We need a permanent fastener for two pivots of a clamp lever, 10,000 a year. At each pivot it joins two steel cheeks, 2.5 mm thick with 5 mm reamed holes, across a hardened bush 13.4 mm long with a 5.07 mm bore. The cheeks must end up tight on the bush; other parts turn on the outside of the bush, never on the fastener.

The load is 7,550 N across the axis, shared between the two cheeks. At one pivot, spring washers also push each cheek outward with about 100 N. It goes in from one side, with the lever already blackened and in place, so no heat may be used. It should not shake loose over years of daily use.

A solid rivet has no thread to shake loose, and setting it draws the cheeks onto the bush. It is cold headed from 23MnB4 and left unhardened, so the tail can be upset cold.

The shank is 4.96 mm, a close slip fit in the 5 mm holes. In double shear it sees 7,550 / (2 × 19.3) = 195 MPa. The grip length is 2.5 + 13.4 + 2.5 = 18.4 mm.

The part is shown as set, with the same low head at both ends: 5.8 mm across, 0.6 mm high, its rim rounded to 0.3 mm. The head overlaps the hole by only 0.4 mm all round, which suits a side force of about 100 N; the main load does not pull on the heads. The shallow dimple in each end, 1.5 mm across and 0.2 mm deep, is the mark of the punch.

The part in CadQuery (millimetres):

```python
"""Fork rivet."""

import cadquery as cq

STRIP = 2.5
FORK_GAP = 13.4
RIVET_D = 4.96
HEAD_D, HEAD_H, HEAD_R = 5.8, 0.6, 0.3
FORK_MARK = (1.5, 0.2)
FORK_W = FORK_GAP + 2 * STRIP


def rivet(grip, mark_d, mark_depth):
    end = grip / 2 + HEAD_H
    return (
        cq.Workplane("XZ")
        .moveTo(0, 0)
        .lineTo(RIVET_D / 2, 0)
        .lineTo(RIVET_D / 2, grip / 2)
        .lineTo(HEAD_D / 2, grip / 2)
        .lineTo(HEAD_D / 2, end - HEAD_R)
        .tangentArcPoint((-HEAD_R, HEAD_R))
        .lineTo(mark_d / 2, end)
        .lineTo(0, end - mark_depth)
        .close()
        .revolve(360, (0, 0, 0), (0, 1, 0))
        .mirror("XY", union=True)
    )


result = rivet(FORK_W, *FORK_MARK)
```
